The spindle of a circular meat knife runs at 2,000 rpm in two ball bearings, 12 × 28 × 8 mm. Something must keep their outer rings apart.

- Both bearings sit in one straight bore of 27.99 mm. The rear one rests on a shoulder, and a circlip holds the front one.
- Their facing sides are 15 mm apart.
- A ring of 16 mm outside diameter and the same length turns with the shaft between the inner rings. It must not be touched.
- The meat pushes the blade backward with up to 50 N, and this force passes from the front outer ring to the rear one.
- The space is sealed and greased.
- 150 a year.

This ring passes the cut's push from one outer ring to the next, and its length sets the bearings' distance. It is therefore turned and drilled from stainless 304 bar, parted off and faced to 15 mm, the same as the ring on the shaft. If the two lengths differed, the bearings would be loaded against each other.

The outside is 27.9 mm. That slides into the 27.99 mm bore without pressing, yet keeps the ring centred. The inside is 24 mm, so the ring bears only on the outer rings and stays 4 mm clear of the turning ring inside it.

The wall of just under 2 mm has an area of 159 mm². At 50 N that is 0.3 MPa, so strength plays no part. The wall is there to give the faces a proper seat.

The part in CadQuery (millimetres):

```python
"""Outer spacer."""

import cadquery as cq

REAR_BEARING_Y = -3
FRONT_BEARING_Y = 20

SPACER_L = FRONT_BEARING_Y - REAR_BEARING_Y - 8


def ring(inside, outside, length):
    return cq.Workplane("XY").circle(outside / 2).circle(inside / 2).extrude(length)


spacer = ring(24, 27.9, SPACER_L)

result = spacer
```
